Crews clamp their own instruments, up to 0.5 kg, to a short level bar low on the port side of a tethered underwater vehicle. The bar starts at the back of a frame strut, a 20 mm round tube of 6063 aluminium that leans 46° from level, and points inboard; the clamps fit 15 mm round bar and are 40 mm wide. Reckon with 15 N at 65 mm from the strut's centre line when wet gear is swung aboard, and with sea water down to 100 m. We build 12 vehicles a year, with one such bar each.

The clamps fix the outside at 15 mm. Standard 15 × 2 tube in 6063-T6 welds to the strut without mixing alloys, and only has to be sawn and drilled.

The load gives 15 × 65 = 975 N mm. The tube's section modulus is 235 mm³, so the stress is about 4 MPa, small even beside a weld.

The length is 80 mm. About 10 mm passes the strut's centre line on the outboard side, which gives the weld room, and 70 mm points inboard. The leaning strut covers 14 mm of that, and about 10 mm more beside the clamp's upper edge, so some 45 mm stay free for a 40 mm clamp.

Bought plugs close the ends. A closed tube would hold air and trap water, so one 3 mm hole goes through both walls, 55 mm from the inboard end and clear of the plugs, which reach 10 mm in. It is set upright: air leaves at the top, water at the bottom.

At 16 mm, just past the inboard plug, the hole would lie under the clamp: 40 mm on some 45 mm of free bar covers it wherever the clamp sits, and the bar might then neither flood nor drain. At 55 mm it is about 8 mm clear of the clamp. There the load gives 15 × 50 = 750 N mm, or about 3 MPa, and some 10 MPa at the hole's edge, which is still small.

The model, in build123d:

```python
"""Stub. The level bar stands along Z here: z = 0 is its inboard end, and +X is up."""

from math import acos, sin, sqrt, tan
from build123d import *

BAR_D = 15
BAR_WALL = 2
STUB_LENGTH = 80
DRAIN_D = 3
DRAIN_Z = 55  # clear of the clamp, which reaches up to 45 from the inboard end
X = Vector(1, 0, 0)
Z = Vector(0, 0, 1)


def at(origin, z=Z, x=None):
    return Plane(Vector(origin), x_dir=x, z_dir=z).location


def rounded_path(points, radii, closed=False):
    """Lines through the points; a corner with a radius is rounded, one with a negative figure is chamfered."""
    points, spans, edges = [Vector(p) for p in points], [], []
    for k, (p, r) in enumerate(zip(points, radii)):
        if not r or (not closed and k in (0, len(points) - 1)):
            spans.append((p, None, p))
            continue
        a, b = (points[k - 1] - p).normalized(), (points[(k + 1) % len(points)] - p).normalized()
        half = acos(a.dot(b)) / 2
        back = r / tan(half) if r > 0 else -r
        spans.append((p + a * back, p + (a + b).normalized() * (r / sin(half) - r) if r > 0 else None, p + b * back))
    for k, (start, middle, end) in enumerate(spans):
        if (end - start).length > 1e-6:
            edges.append(Edge.make_line(start, end) if middle is None else Edge.make_three_point_arc(start, middle, end))
        following = spans[(k + 1) % len(spans)][0]
        if (closed or k + 1 < len(spans)) and (following - end).length > 1e-6:
            edges.append(Edge.make_line(end, following))
    return Wire(edges)


def outline(*corners):
    """A sketch on XY through corners (x, y) or (x, y, radius)."""
    face = Face(rounded_path([c[:2] for c in corners], [c[2] if len(c) > 2 else 0 for c in corners], closed=True))
    return face if face.normal_at().Z > 0 else -face


def half_section(*corners):
    """A sketch to revolve about Z, through corners (diameter, z) or (diameter, z, radius)."""
    return Plane.XZ * outline(*[(c[0] / 2, *c[1:]) for c in corners])


def sleeve(outer, bore, z0, z1):
    return half_section((bore, z0), (outer, z0), (outer, z1), (bore, z1))


def hole(start, along, d, depth, **more):
    """A drilled hole; more: countersink (diameter), ream (diameter)."""
    return dict(at=Vector(start), along=Vector(along).normalized(), d=d, depth=depth, **more)


def drill(holes):
    """Cuts the holes from the part that is being built."""
    for h in holes:
        bore, depth = h.get("ream", h["d"]), h["depth"]
        top = h.get("tap", bore)
        mouth = h.get("countersink", top)
        wall = [(mouth, 1), (mouth, 0), (top, (top - mouth) / 2)] if mouth > top else [(top, 1)]
        if "tap" in h:
            wall += [(top, -h["tap_depth"]), (bore, -h["tap_depth"])]
        cutter = Solid.revolve(half_section((0, 1), *wall, (bore, -depth), (0, -depth - 0.3 * bore)), 360, Axis.Z)
        add(at(h["at"], -h["along"]) * cutter, mode=Mode.SUBTRACT)


def cope_start(d, radius, offset=0):
    """How far from the other tube's axis a coped tube begins; its horns are left blunt."""
    return max(sqrt(max(radius**2 - (abs(offset) + d / 2) ** 2, 0)), 0.15 * d)


def tube_ends(d, length, copes, offsets=(0, 0), **_):
    return [cope_start(d, copes[0], offsets[0]) if copes[0] else 0, length - (cope_start(d, copes[1], offsets[1]) if copes[1] else 0)]


def make_tube(d, wall, length, copes=(0, 0), offsets=(0, 0), bevel=0, holes=()):
    """A tube along Z, coped at z = 0 and z = length to round work that lies along Y."""
    start, end = tube_ends(d, length, copes, offsets)
    with BuildPart() as part:
        revolve(sleeve(d, d - 2 * wall, start - d * bool(bevel), end), Axis.Z)
        if bevel:
            split(bisect_by=Plane.XY.rotated((bevel, 0, 0)))
        for radius, x, z in zip(copes, offsets, (0, length)):
            if radius:
                with Locations((x, 0, z)):
                    Cylinder(radius, 2 * d, rotation=(90, 0, 0), mode=Mode.SUBTRACT)
        drill(holes)
    return part.part


def drain(d, z, side=X, through=False):
    """One hole across the tube at z, through one wall or through both, so that the tube floods and drains."""
    return [hole(side * d / 2 + Z * z, -side, DRAIN_D, d + 1 if through else 4)]


STUB = dict(d=BAR_D, wall=BAR_WALL, length=STUB_LENGTH, holes=drain(BAR_D, DRAIN_Z, through=True))

result = make_tube(**STUB)
```
